The rover's rear beam rocks on a pivot and must stop at 21° either way. Design the block under the pivot that carries the two rubber pads it lands on.

Datum: the pivot's axis, at the face of the bracket. The bracket is 20 mm thick and 96 mm wide here, with three M12 threads 74 mm below the axis, at the middle and 32 mm to each side. The beam runs from 6 to 56 mm off that face. Its underside is 25 mm below the axis, but bulges to 34 mm within 49 mm of the middle. It is solid out to 100 mm; beyond that it is thin tube.

Each pad is 30 mm along the beam, 44 mm across and 5 mm thick, and should land flat. With one wheel hanging and 1,000 N on the other, 425 mm out, the pad must hold the beam. Sand gets everywhere. One a year.

The pads have to meet the beam where it is flat and solid, between 49 and 100 mm from the pivot. I centre them at 75 mm. The wheel's 1,000 N at 425 × cos 21° then puts 5.3 kN on a pad, or 4 MPa over 30 × 44 mm.

For a pad to land flat, its seat must slope by the same 21° and lie 30 mm from the beam's centreline at the stop. That fixes both upper faces. Between them the top is level, 49 mm below the axis, 15 mm under the beam's bulge. The block is 50 mm deep, so the pads sit from 6 to 50 mm off the bracket, fully under the beam.

It is milled from 6061 plate, where both slopes come out of one outline in one set-up. The three M12 heads are sunk 13 mm, just below the surface. The lower edge narrows to the bracket's 96 mm.

The part in OpenSCAD (millimetres):

```openscad
// Rear buffer.

$fn = 96;
eps = 0.01;

REAR_SWING = 21;
BRACKET_STEM = 96;
BEAM = 50;
BUFFER_REACH = 75;
BUFFER_PAD = [30, 44, 5];
BUFFER_L = 50;
BUFFER_FOOT = 90;
BUFFER_DROP = 74;
BUFFER_PITCH = 32;
CLEAR = 13;     // M12
CAP_HEAD = 18;  // M12, diameter
RECESS = 13;

BUFFER_SCREWS = [for (k = [-1, 0, 1]) [k * BUFFER_PITCH, -BUFFER_DROP]];

// A point of the slope on which a pad lies flat under the beam at its stop.
function pad_seat(swing, along = 0, under = 0) =
    let (x = BUFFER_REACH + along, y = -BEAM / 2 - BUFFER_PAD[2] - under)
    [x * cos(swing) + y * sin(swing), y * cos(swing) - x * sin(swing)];

module buffer_plan(swing) {
    end = BUFFER_PAD[0] / 2 + 1;
    half = [
        [BRACKET_STEM / 2, -BUFFER_FOOT],
        pad_seat(swing, end, 10),
        pad_seat(swing, end),
        pad_seat(swing, -end)
    ];
    polygon(concat(half, [for (i = [len(half) - 1 : -1 : 0]) [-half[i][0], half[i][1]]]));
}

// Clearance hole with a counterbore for the screw head, open at the top.
module screw_hole() {
    translate([0, 0, -eps])
        cylinder(d = CLEAR, h = BUFFER_L + 2 * eps);
    translate([0, 0, BUFFER_L - RECESS])
        cylinder(d = CAP_HEAD + 1, h = RECESS + eps);
}

difference() {
    linear_extrude(height = BUFFER_L)
        buffer_plan(REAR_SWING);
    for (p = BUFFER_SCREWS)
        translate(p)
            screw_hole();
}
```
